- The part covers the upper end of a battery cell's wound roll. It keeps the roll's edges off the positive tabs above and off the can, which is negative.
- Datum: the roll's top face and axis. The roll is 30.6 mm across with a 4 mm core hole, through which gas must escape. Electrolyte is filled from above.
- A groove rolled into the can presses the part onto the roll, flat between radii of 14.1 and 15.1 mm. The can's bore beside it ends at 31.2 mm.
- Three tabs, 4 mm wide and 0.25 mm thick with their wraps, rise on one side at radii of 6.0, 9.8 and 11.7 mm. Winding may shift them 65 degrees either way.
- They then cross the axis just above the part. From 2.8 mm beyond it they may be bare.
- A plate 2.9 mm above the roll closes the space in which the tabs fold.
- -40 to 80 °C.
- 5 million a year.

Tabs, gas and electrolyte must get through this part, yet it must be solid wherever a bare tab lies on it. So all the tabs share one arc slot on the side where they rise, and the far side is closed apart from the bore.

The slot is 6.6 mm wide on a 9 mm radius, from 5.7 to 12.3 mm, which takes all three tabs. Its 150 degree sweep allows for their shift in winding, and it lets electrolyte into the roll.

The bore is 5.4 mm. It clears the 4 mm core hole by 0.7 mm all round, so the hole stays open if the disc sits a little off centre.

Between bore and slot, and between slot and rim, 3 mm of film remains. The outer band is what the groove grips.

It is die-cut from PET film, which insulates and resists the electrolyte. At 0.2 mm it takes little of the 2.9 mm that the tabs need for their folds.

The model, in CadQuery:

```python
"""Top insulator."""

import math

import cadquery as cq

TOP_D, TOP_BORE, TOP_T = 30.6, 5.4, 0.2  # top insulator
TOP_SLOTS = [(9, 6.6, 0, 150)]
diameter = TOP_D
bore = TOP_BORE
t = TOP_T
slots = TOP_SLOTS


def polar(r, angle):
    a = math.radians(angle)
    return (r * math.cos(a), r * math.sin(a))


def arc_slot(radius, width, direction, sweep):
    mid = 90 + direction
    start, end = mid - sweep / 2, mid + sweep / 2
    inner, outer = radius - width / 2, radius + width / 2

    # outermost points of the round ends
    (sx, sy), (sdx, sdy) = polar(radius, start), polar(width / 2, start - 90)
    (ex, ey), (edx, edy) = polar(radius, end), polar(width / 2, end + 90)

    return (
        cq.Workplane("XY")
        .moveTo(*polar(outer, start))
        .threePointArc(polar(outer, mid), polar(outer, end))
        .threePointArc((ex + edx, ey + edy), polar(inner, end))
        .threePointArc(polar(inner, mid), polar(inner, start))
        .threePointArc((sx + sdx, sy + sdy), polar(outer, start))
        .close()
        .extrude(t)
    )


disc = cq.Workplane("XY").circle(diameter / 2).circle(bore / 2).extrude(t)
for radius, width, direction, sweep in slots:
    disc = disc.cut(arc_slot(radius, width, direction, sweep))

result = disc
```
